In an air-driven food valve, this part joins the piston to the lower disc, brings the air to the piston's underside and carries the position magnet. Heights are from the actuator's underside, valve shut. The disc offers an M10 x 1.5 thread, 18 mm deep, with its face at -215 mm. The piston has an M16 x 1.5 bore from 130 to 150 mm, and the air room lies below it, down to 72 mm. Seals and guides fit 18 mm below the piston and 14 mm above. Air at up to 8 bar arrives over the upper end; the ring magnet, 9 mm bore and 6 high, sits at 244 mm. The stroke is 40 mm, and a jammed disc can mean a pull of 6.8 kN. The disc is unscrewed in service with the actuator shut. Annual need: 800.

The pull settles the weakest place, the 7.9 mm relief behind the M10 thread: 6.8 kN on 49 mm² is 139 MPa, which 316L carries. Its lower end is wetted, so a plain steel is out.

Diameters step down upward, 18 mm, then the M16 thread, then 14 mm, so the piston is slipped on from the top and screwed against the shoulder at 130 mm. A 15 mm stud takes the disc.

The air needs no pipe of its own. A 5 mm bore runs down from the upper end to 117 mm, and a 4 mm cross hole at 120 mm opens just below the piston.

Two flats, 12 mm across and 12 high, lie at 226 mm on the thin end. A spanner there holds the rod while the disc is turned. A pin 6 mm high at the top centres the magnet for gluing.

The piece is 480 mm long. It is turned from bar, gun-drilled, and then milled for the flats.

The part in FreeCAD (millimetres):

```python
"""Rod. Main air runs down its bore to under the piston; its flats hold it while the lower disc is turned."""

import math

import FreeCAD as App
import Part
from FreeCAD import Vector

FINE = 1.5
RELIEF = 2
THREAD_DEPTH = 0.7
EDGE = 0.5
LEAD_IN_L = 2.5
AIR_WAY = 5
AIR_RISER = 4
CARBIDE = 140  # drill point
STROKE = 40
ACT_H = 203
ACT_HEAD = 5.5
ACT_NOSE = 7.5
HAT_ROOF = 130
ROD_R, ROD_TOP_R, ROD_FOOT, ROD_TOP = 9, 7, -215, 244
ROD_THREAD_TOP = ACT_H - ACT_HEAD - ACT_NOSE - STROKE
ROD_STUD_R, ROD_STUD_L, ROD_THREAD_R, ROD_PORT = 5, 15, 8, 120
ROD_FLATS, ROD_FLATS_W, ROD_FLATS_Z = 12, 12, 226
MAGNET_BORE = 4.5
MAGNET_H = 6


def turned(*corners):
    """A solid turned about Z from the (radius, height) corners of its half section."""
    points = [Vector(r, 0, z) for r, z in corners]
    face = Part.Face(Part.makePolygon(points + points[:1]))
    return face.revolve(Vector(0, 0, 0), Vector(0, 0, 1), 360)


def stud(r, root, tip, pitch=FINE):
    """The corners of an outside thread, from the relief at its shoulder to its chamfered tip."""
    way, depth = math.copysign(1, tip - root), THREAD_DEPTH * pitch
    start = root + way * RELIEF * pitch
    return (r - depth, root), (r - depth, start), (r, start), (r, tip - way * depth), (r - depth, tip)


def drill_point(d, point):
    return d / 2 / math.tan(math.radians(point / 2))


def magnet_pin(r, shoulder):
    """Up a rod's end, onto which the magnet is glued."""
    pin, top = MAGNET_BORE - 0.03, shoulder + MAGNET_H
    return (r, shoulder - LEAD_IN_L), (r - 0.7, shoulder), (pin, shoulder), (pin, top - EDGE), (pin - EDGE, top)


foot, top = ROD_FOOT - ROD_STUD_L, ROD_TOP + MAGNET_H
rod = turned((0, foot), *stud(ROD_STUD_R, ROD_FOOT, foot)[::-1], (ROD_R - 2, ROD_FOOT), (ROD_R, ROD_FOOT + 5), (ROD_R, HAT_ROOF),
             *stud(ROD_THREAD_R, HAT_ROOF, ROD_THREAD_TOP)[:-1], (ROD_TOP_R, ROD_THREAD_TOP), *magnet_pin(ROD_TOP_R, ROD_TOP), (0, top))

bore_end = ROD_PORT - 3
bore = turned((0, top), (AIR_WAY / 2, top), (AIR_WAY / 2, bore_end), (0, bore_end - drill_point(AIR_WAY, CARBIDE)))
rod = rod.cut(bore)

port = Part.makeCylinder(AIR_RISER / 2, 4 * ROD_R, Vector(0, -2 * ROD_R, ROD_PORT), Vector(0, 1, 0))
rod = rod.cut(port)

for y in (-ROD_FLATS / 2 - ROD_R, ROD_FLATS / 2):
    rod = rod.cut(Part.makeBox(2 * ROD_R, ROD_R, ROD_FLATS_W, Vector(-ROD_R, y, ROD_FLATS_Z - ROD_FLATS_W / 2)))

result = rod
Part.show(result)
```
